The spindle of a small robot's gearbox is driven at one level and passes part of its power on at another, to two rows of brush gears. This part does both. Heights are from the shoulder's face on the spindle, in mm; all gears have module 0.5.
- Spindle: 2 diameter, steel, knurled; shoulder 3.2 diameter.
- Driver: 20 teeth, 12.5 away, heights 3.2 to 6.3.
- On the driver's shaft a larger wheel starts at height 6.3 and reaches to 1.55 from the spindle's axis.
- First brush gears: 48 teeth at 15.5 and 36 teeth at 12.5, both at heights 0.1 to 2.6. They are already in place when the spindle is lowered between them.
- Torque: 13.5 mN·m in use, 50 for a second at stall; 528 rpm.
- Greased, in a closed case.
- Yearly need: 200,000.

The centre distances settle the teeth. 12.5 less the driver's 5 leaves a pitch radius of 7.5, so 30 teeth. 15.5 less 12, and 12.5 less 9, both leave 3.5, so 14 teeth serve both brush rows.

I mould both gears as one piece in acetal, which saves a joint that would have to carry torque. At stall the 30-tooth gear sees 50/7.5 = 6.7 N on a face of 2.5 mm. If a brush jams, the small one sees 50/3.5 = 14 N.

The small gear runs from the shoulder up to height 3.4, and the large one from there to 5.9. That leaves 0.4 under the wheel above, so the hub ends flush with the gear's face. A recess 1.3 deep between hub and rim evens out the walls, so the gear stays round as it cools.

The lower ends of the small teeth are bevelled, which lets them find their gaps between the waiting gears. The bore is 1.94, pressed home against the shoulder.

The part in CadQuery (millimetres):

```python
"""Spindle cluster. The shoulder's face, height 0 in the brief, is at z = 25.9 here."""

import math
import cadquery as cq

WALL = 1.2
GRIP = 0.06
LEAD_IN = 0.3
NECK_TOP_Z = 25.3
MODULE, PRESSURE_ANGLE, BACKLASH, FACE = 0.5, 20, 0.08, 2.5
SPINDLE_TEETH = 30
TAKE_OFF_TEETH = 14
SHAFT_D, GEAR_HUB_D = 2, 4.4
SHOULDER_T = 0.5
MID_Z = 29.3
TAKE_OFF_Z = NECK_TOP_Z + 0.1 + SHOULDER_T


def polar(r, angle):
    return r * math.cos(math.radians(angle)), r * math.sin(math.radians(angle))


def teeth(count, z):
    """Involute spur teeth, the first on +x; the tips are shortened so that small pinions run free."""
    angle, pitch_r = math.radians(PRESSURE_ANGLE), MODULE * count / 2
    base_r, root_r, tip_r = pitch_r * math.cos(angle), pitch_r - MODULE * 1.25, pitch_r + MODULE * 0.9
    thick = MODULE * math.pi / 2 - BACKLASH / 2

    def flank(r, middle, side):
        roll = math.acos(min(1, base_r / r))
        return polar(r, middle + side * math.degrees(thick / 2 / pitch_r + math.tan(angle) - angle - math.tan(roll) + roll))

    start_r = max(base_r, root_r)
    mid_r = (start_r + tip_r) / 2
    outline = cq.Workplane("XY", origin=(0, 0, z)).moveTo(*flank(root_r, 0, -1))
    for k in range(count):
        middle = k * 360 / count
        if start_r > root_r:
            outline = outline.lineTo(*flank(start_r, middle, -1))
        outline = (
            outline.threePointArc(flank(mid_r, middle, -1), flank(tip_r, middle, -1))
            .threePointArc(polar(tip_r, middle), flank(tip_r, middle, 1))
            .threePointArc(flank(mid_r, middle, 1), flank(start_r, middle, 1))
        )
        if start_r > root_r:
            outline = outline.lineTo(*flank(root_r, middle, 1))
        outline = outline.threePointArc(polar(root_r, middle + 180 / count), flank(root_r, middle + 360 / count, -1))
    return outline.close()


def turned(profile):
    """A profile of (r, z) corners, revolved about z."""
    return cq.Workplane("XZ").polyline(profile).close().revolve(360, (0, 0, 0), (0, 1, 0))


root_r = MODULE * (TAKE_OFF_TEETH / 2 - 1.25)
rim_r = MODULE * (SPINDLE_TEETH / 2 - 1.25) - WALL
shaft_d, lead = SHAFT_D - GRIP, 0.15

result = (
    teeth(TAKE_OFF_TEETH, TAKE_OFF_Z)
    .extrude(MID_Z - TAKE_OFF_Z)
    .cut(turned([(root_r + 0.1, TAKE_OFF_Z), (root_r + 1.3, TAKE_OFF_Z), (root_r + 1.3, TAKE_OFF_Z + 0.5)]))  # leads the teeth in between the idlers
    .union(teeth(SPINDLE_TEETH, MID_Z).extrude(FACE))
    .cut(turned([(GEAR_HUB_D / 2, MID_Z + FACE), (rim_r, MID_Z + FACE), (rim_r - LEAD_IN, MID_Z + WALL), (GEAR_HUB_D / 2, MID_Z + WALL)]))
    .faces("<Z")
    .workplane(origin=(0, 0, TAKE_OFF_Z))
    .cskHole(shaft_d, shaft_d + 2 * lead, 90)
)
```
